When a drone's arm is raised, this piece must catch it by itself, and let go under a thumb. It pivots on a 3 mm pin across a slot 7.2 mm wide, whose floor lies 4 mm below the pin and runs 17.5 mm inboard. Measured from the pivot, the arm's catch face runs from 12.0 mm out and 2.2 below to 11.3 mm out and 3.3 above, with its top edge bevelled by 1 mm.

A 5 mm coil spring stands 13 mm inboard on a seat 8 mm below the pivot; it is 13 mm long when shut and pushes with 5.3 N. The hub's top surface is 4.5 mm above the pivot, and the thumb must reach over it. Hard landings pull on the catch with about 150 N; 1600 a year, used outdoors.

One side profile can hold the hook, the stops and the thumb tail, so the latch is milled from 7075 as a flat piece 7 mm thick, with 0.1 mm on each side in the slot. Then come a 3.1 mm pivot bore and a 5.3 mm pocket that keeps the spring in place.

The hook reaches 3.5 mm down the catch with 0.25 mm of play, which takes up the scatter between the parts. In front of it an 8 mm nose slopes at 25 degrees, so the rising arm lifts the latch and needs no second hand.

The tail reaches 21 mm inboard. There the thumb starts with 5.3 x 13 / 21 = 3.3 N. Shut, the toe rests on the slot's floor; after 20 degrees the tail does, so the piece makes both its own stops. The beam over the hook is 5.5 mm deep and sees about 30 MPa at 150 N.

The part in CadQuery (millimetres):

```python
"""Latch."""

import math
import cadquery as cq


def sin(angle):
    return math.sin(math.radians(angle))


def cos(angle):
    return math.cos(math.radians(angle))


def tan(angle):
    return math.tan(math.radians(angle))


def swung(x, y, angle):
    """A point turned anticlockwise about the origin."""
    return x * cos(angle) - y * sin(angle), x * sin(angle) + y * cos(angle)


DOWEL_CLEAR = 3.1
DIHEDRAL = 7
BRACKET_L = 24
LATCH_X = -6.5
LATCH_Z = 19
LATCH_W = 7
LATCH_FLOOR = 15
LATCH_LIFT = 20
LATCH_TAIL, LATCH_BACK, LATCH_CORNER = 21, 13, 1.1  # from its pivot; pressed, the tail still stands over the upper plate
HOOK_PLAY, HOOK_BITE, HOOK_ROOM, HOOK_BEAM = 0.25, 3.5, 1.2, 5.5  # the play takes the scatter of three pieces, and the hinge's friction keeps the arm still in it
HOOK_LAND, NOSE_L, NOSE_SLOPE = 0.8, 8, 25  # the ridge lifts this nose, dry or greased
SPRING_X = -19.5
SPRING_Z = 11
SPRING_SEAT_D = 5.3
SPRING_L = 13
RIDGE_L = 7.5
RIDGE_TOP = 21.5


def edges_at(points):
    """A filter for the edges across the latch at these points of its side view."""
    places = [cq.Vector(x, 0, z) for x, z in points]
    return lambda edge: any((edge.Center() - place).Length < 0.001 for place in places)


def latch_outline():
    """Side view about the pivot, and its rounded corners. Shut, its toe stands on the slot's floor; pressed open, its tail does."""
    def hook(x, z):
        x, z = swung(x, z, DIHEDRAL)
        return x - LATCH_X, z - LATCH_Z

    floor = LATCH_FLOOR - LATCH_Z
    tail = swung(-BRACKET_L - LATCH_X, floor, -LATCH_LIFT)[1]
    tooth, throat, tip = RIDGE_L + HOOK_PLAY, RIDGE_TOP + HOOK_ROOM, RIDGE_TOP - HOOK_BITE
    inside = [(-5, tail), hook(1.6, throat), hook(tooth, throat)]
    nose = (tooth + HOOK_LAND + NOSE_L, tip + NOSE_L * tan(NOSE_SLOPE))
    outside = [hook(nose[0], throat + 1), hook(tooth + 2, throat + HOOK_BEAM), (-LATCH_TAIL, LATCH_BACK)]
    points = [(-LATCH_TAIL, tail), inside[0], (-3.2, -2), (-1.6, -3.4), (1, floor), (4.8, floor), (5.8, -2), *inside[1:], hook(tooth, tip),
              hook(tooth + HOOK_LAND, tip), hook(*nose), *outside]
    return points, inside + outside


outline, rounded = latch_outline()
spring_seat = (
    cq.Workplane("XY", origin=(SPRING_X - LATCH_X, 0, SPRING_Z + SPRING_L - LATCH_Z))
    .circle(SPRING_SEAT_D / 2)
    .extrude(-LATCH_BACK)
)
latch = (
    cq.Workplane("XZ")
    .polyline(outline)
    .close()
    .extrude(LATCH_W / 2, both=True)
    .edges("|Y")
    .filter(edges_at(rounded))
    .fillet(LATCH_CORNER)
    .faces(">Y")
    .workplane(origin=(0, 0, 0))
    .cskHole(DOWEL_CLEAR, DOWEL_CLEAR + 2 * 0.3, 90)
    .cut(spring_seat)
)

result = latch
```
